The tub under a camera drone's chassis houses its battery and carries its payload, outdoors and in rough hire use; 3,000 are needed a year. From the middle of the chassis underside (x left, y rearward, z up), it fills the length from the nose at y -69 to a battery door at y 66, under a body 88 mm wide. The chassis has pilot holes for 2.2 mm screws at (±38, ±53), a 2.14 mm locating hole at (37.5, -36) and a slot at (-37.5, 34). M4 thumb screws at (±36, 2) pull the leg units down through it. The 143 x 51 x 23 mm pack slides in from the back, centred at y 14, with its top at z -0.5. A payload mount pulls with 13 N on four 2.2 mm screws at (0, -22), (0, -11) and (±5.5, 10). The nose, with a circuit board at its back, is held to the tub by two 2.2 mm screws that run along y at x ±30.5, z 2; the board's rear face lies at y -64.4. The door needs two catch ledges at x ±35, y 58.6, and notches for two lugs, 1.8 mm thick and 4 mm high, that reach in to y 58 at x ±28.5; a lead socket needs a 4.5 x 9.1 mm window at (-31.4, -22).

The tub must guide a pack, pass on screw loads and survive knocks, so it is moulded in tough PC-ABS with a 2 mm shell. Its flanks slant inward toward the floor, which also lets it leave the mould.

Two rails, 53.6 mm apart, leave 1.3 mm at each side of the pack and flare at the mouth. Three ribs tie each rail to its flank, and a front wall stops the pack's foam pad.

Columns rise from the leg screws' seats to the chassis, so tightening a knob doesn't bend the floor. The four fixing screws sit in deep wells with 1.6 mm under their heads. Their 2.8 mm holes, and the chassis's slot for the second of two moulded pegs, allow for unequal shrinkage.

The payload bosses stand 6 mm outside the floor. Their holes are blind and leave 1.5 mm under the pack, so the clip's 6.5 mm screws can't reach a cell. The seam to the door leans 3°, for the mould's halves to shut on.

The model, in CadQuery:

```python
"""Belly. The origin lies 8.5 above the middle of the chassis's underside."""

import math
import cadquery as cq

RIB = 1.5
DRAFT = 1
SHUT_OFF = 3  # lean of the edges on which a mould's halves shut
RIB_ROOT = 0.5
SLOPE = math.tan(math.radians(DRAFT))
PILOT, CLEAR, HEAD_ROOM, BOSS = 1.8, 2.5, 4.8, 5  # holes and boss of a 2.2 tapping screw
WIDE_CLEAR = 2.8  # its coarse clearance hole, where the screws of two mouldings stand over 100 apart
DOWEL, DOWEL_HIGH, DOWEL_POST = 2, 2.2, 4  # moulded pegs that locate one half of a housing on the other
HALF_WIDTH = 44
NOSE_SEAM = -69
KEEL = -8.5
BELLY_Z = -34
BELLY_HALF = 31
SHELL = 2
BELLY_BACK = 58
DOOR_Y = 66
DOOR_HALF = 29.5
DOOR_LUG = (8, 4)
LATCH_X = 35
LATCH_HIGH = 7
LATCH_TRAVEL = 1.6
KEEPER_Y, BARB = 58.6, 0.8  # the barb's square face lies in line with its arm, so that a pull cannot bend it free
SCREW_SEAT, WELL_D = 1.6, 7.2  # floor under a sunken head, and the boss round it
BELLY_SCREWS, BELLY_DOWELS = [(x, y) for x in (-38, 38) for y in (-53, 53)], [(37.5, -36), (-37.5, 34)]
NOSE_SCREWS = [(-30.5, -6.5), (30.5, -6.5)]
NOSE_BOARD_Y = -64.4
BATTERY_SIZE = (51, 143, 23)
BATTERY_Y = 14
BAY_HALF = 26.8
BAY_RAIL = -20
FOAM_FITTED = 3
BAY_FRONT = BATTERY_Y - (BATTERY_SIZE[1] / 2 + FOAM_FITTED)
BELLY_SOCKET = (-31.4, -22)
SOCKET_HALF = (2.2, 4.5)
LEG_Y = 2
KNOB_X, KNOB_SEAT, KNOB_NECK = 36, -23.5, (12, 11)
KNOBS = [(-KNOB_X, LEG_Y), (KNOB_X, LEG_Y)]
CLIP_SCREWS = [(0, -22), (0, -11), (-5.5, 10), (5.5, 10)]
CLIP_BOSS = 6


def tan(angle):
    return math.tan(math.radians(angle))


def block(x0, x1, y0, y1, start, end, draft=DRAFT):
    """A rectangular rib or pocket, of that size at start."""
    high = abs(end - start)
    less = high * tan(draft)
    wide, long = abs(x1 - x0), abs(y1 - y0)
    return (
        cq.Workplane("XY")
        .wedge(wide, high, long, less, less, wide - less, long - less, centered=(True, False, True))
        .rotate((0, 0, 0), (1, 0, 0), math.copysign(90, end - start))
        .translate(((x0 + x1) / 2, (y0 + y1) / 2, start))
    )


def posts(places, d, start, end, draft=DRAFT):
    """Round bosses or holes, d across at start."""
    high = abs(end - start)
    way = cq.Vector(0, 0, math.copysign(1, end - start))
    if draft:
        solids = [cq.Solid.makeCone(d / 2, d / 2 - high * tan(draft), high, cq.Vector(x, y, start), way) for x, y in places]
    else:
        solids = [cq.Solid.makeCylinder(d / 2, high, cq.Vector(x, y, start), way) for x, y in places]
    return cq.Workplane("XY").newObject(solids)


CHINE, BILGE = KEEL - 1, BELLY_Z + 2.5  # where the belly's slanted sides begin and end


def door_rings(wall):
    """Half width and height of the battery's tunnel."""
    return [(DOOR_HALF - 2.2 - 0.2 * wall, BELLY_Z + wall), (DOOR_HALF - 0.5 - wall, BILGE + 0.6 * wall), (DOOR_HALF - 0.05 - wall, CHINE + wall / 4), (DOOR_HALF - wall, KEEL + bool(wall))]


def belly_form(wall=0.0):
    halves = [BELLY_HALF - 2 - 0.4 * wall, BELLY_HALF + 1.3 - 0.9 * wall, HALF_WIDTH - 0.05 - wall, HALF_WIDTH - wall]
    sections = []
    for half, (rear, z) in zip(halves, door_rings(wall)):
        less, lean = (KEEL - z) * SLOPE, (KEEL - z) * tan(SHUT_OFF)  # the seam to the door leans back toward the floor
        front = NOSE_SEAM - 1.5 + lean if wall else NOSE_SEAM + less
        right = [(half, front), (half, BELLY_BACK - 0.6 * wall - less), (rear, DOOR_Y - 1 - 0.6 * wall - less), (rear, DOOR_Y + bool(wall) + lean)]
        points = right + [(-x, y) for x, y in reversed(right)]
        sections.append(cq.Wire.makePolygon([cq.Vector(x, y, z) for x, y in points], close=True))
    return cq.Workplane(obj=cq.Solid.makeLoft(sections, True))


def socket_window(place, start, end, more=0.05):
    """Round a gimbal socket, widening toward end."""
    (x, y), (wide, long) = place, SOCKET_HALF
    return block(x - wide - more, x + wide + more, y - long - more, y + long + more, start, end, -0.6)


LATCH_NECK = LATCH_X - BARB / 2 - 0.15 - 1.8  # inner face of a latch where it passes its keeper


def room_corner(edge):
    """The long corners along the room's floor, and the upright ones at its back."""
    c = edge.Center()
    if edge.Length() < 20 or not NOSE_SEAM + 0.5 < c.y < DOOR_Y:
        return False
    return c.z < BILGE or (c.y > BELLY_BACK - 4 and abs(c.x) > BELLY_HALF)


# the room inside the belly
room = belly_form(SHELL).cut(block(-BAY_HALF - 1, BAY_HALF + 1, BAY_FRONT - SHELL, BAY_FRONT, KEEL - 1, BELLY_Z, -0.5))  # the bay's front wall

# guides the battery, flared at the mouth
rail = [(BAY_HALF, BAY_FRONT - 1), (BAY_HALF + RIB, BAY_FRONT - 1), (BAY_HALF + RIB, BELLY_BACK - 4), (BAY_HALF + 2, DOOR_Y - 1), (BAY_HALF + 0.8, DOOR_Y - 1), (BAY_HALF, BELLY_BACK - 4)]
rail_top = cq.Wire.makePolygon([cq.Vector(x, y, BAY_RAIL) for x, y in rail], close=True)
rail_foot = rail_top.offset2D((BAY_RAIL - BELLY_Z) * tan(0.5), "intersection")[0].translate(cq.Vector(0, 0, BELLY_Z - BAY_RAIL))
guide = cq.Workplane(obj=cq.Solid.makeLoft([rail_top, rail_foot]))
room = room.cut(guide).cut(guide.mirror("YZ"))

room = room.edges().filter(room_corner).fillet(RIB_ROOT)
room = (
    room.union(socket_window(BELLY_SOCKET, BELLY_Z + SHELL, BAY_RAIL, 1.05))
    .cut(posts(BELLY_SCREWS, WELL_D + 1.4, KEEL, BELLY_Z, -0.6))
    .cut(posts(KNOBS, 8, KEEL, BELLY_Z, -0.6))
    .cut(posts(KNOBS, KNOB_NECK[0] + 3.8, KNOB_SEAT + SHELL, BELLY_Z, -0.6))
    .cut(posts(BELLY_DOWELS, DOWEL_POST - 0.6, KEEL, BELLY_Z, -0.6))
)
for way in (-1, 1):
    for y in (BELLY_DOWELS[0][1], LEG_Y, BELLY_DOWELS[1][1]):  # ribs behind the rail
        room = room.cut(block(way * (BAY_HALF + 1), way * 50, y - RIB / 2, y + RIB / 2, KEEL - 2, BELLY_Z, -0.6))
    room = room.cut(block(way * (LATCH_X - BARB / 2 - 0.3), way * (LATCH_X + 4), KEEPER_Y, DOOR_Y, KEEL, BELLY_Z, -0.5))  # keeper for the door's latch
    room = room.cut(block(way * 26, way * 36, NOSE_BOARD_Y + 0.15, NOSE_BOARD_Y + 2.1, KEEL - 1, BELLY_Z, -0.5))  # front bulkhead

# outside: bosses under each leg screw, for the payload clip, and round the gimbal's socket
belly = (
    belly_form()
    .union(posts(KNOBS, 8.6, CHINE - 3, KNOB_SEAT, 0.6))
    .union(posts(CLIP_SCREWS, BOSS, BELLY_Z + 1, BELLY_Z - CLIP_BOSS))
    .union(socket_window(BELLY_SOCKET, BELLY_Z, BAY_RAIL - 2, 2.6))
    .cut(room)
)
for x, z in NOSE_SCREWS:  # forked lugs for the nose's screws
    belly = belly.union(block(x - 4.2, x + 4.2, NOSE_BOARD_Y + 0.05, NOSE_BOARD_Y + 1.95, KEEL - 1.5, z + 3.5, 0.5))
    belly = belly.cut(block(x - CLEAR / 2, x + CLEAR / 2, NOSE_BOARD_Y - 1, NOSE_BOARD_Y + 3, z - CLEAR / 2, z + 4, -DRAFT))
for way in (-1, 1):  # notches for the door's lugs and latches
    belly = belly.cut(block(way * BAY_HALF, way * (DOOR_HALF + 0.05), DOOR_Y - DOOR_LUG[0] - 0.5, DOOR_Y + 1, KEEL - DOOR_LUG[1] - 0.1, KEEL + 1, -DRAFT))
    belly = belly.cut(block(way * (LATCH_NECK - LATCH_TRAVEL), way * (LATCH_X - BARB / 2), KEEPER_Y - 1, DOOR_Y + 1, KEEL - LATCH_HIGH - 0.3, KEEL + 1, -0.5))

# counterbores from the heads' seats out, with their clearance holes
seat = KEEL - SCREW_SEAT
belly = belly.cut(posts(BELLY_SCREWS, HEAD_ROOM, seat, BELLY_Z - 1, -0.6)).cut(posts(BELLY_SCREWS, WIDE_CLEAR, seat - 1, seat + 4, 0))

belly = (
    belly.cut(posts(KNOBS, KNOB_NECK[0] + 0.4, KNOB_SEAT, BELLY_Z - 1, -DRAFT))  # round the leg screws' necks
    .cut(posts(KNOBS, 4.4, BELLY_Z - 1, KEEL + 1, -0.5))
    .cut(posts(CLIP_SCREWS, PILOT, BELLY_Z - CLIP_BOSS, BELLY_Z + 0.5, 0))
    .cut(socket_window(BELLY_SOCKET, BELLY_Z - 0.5, BELLY_Z + SHELL + 0.5))
)

# pegs with their lead-in
peg_top = KEEL + DOWEL_HIGH
belly = belly.union(posts(BELLY_DOWELS, DOWEL, KEEL, peg_top - 0.6)).union(posts(BELLY_DOWELS, DOWEL - 0.06, peg_top - 0.6, peg_top, 30))

result = belly
```
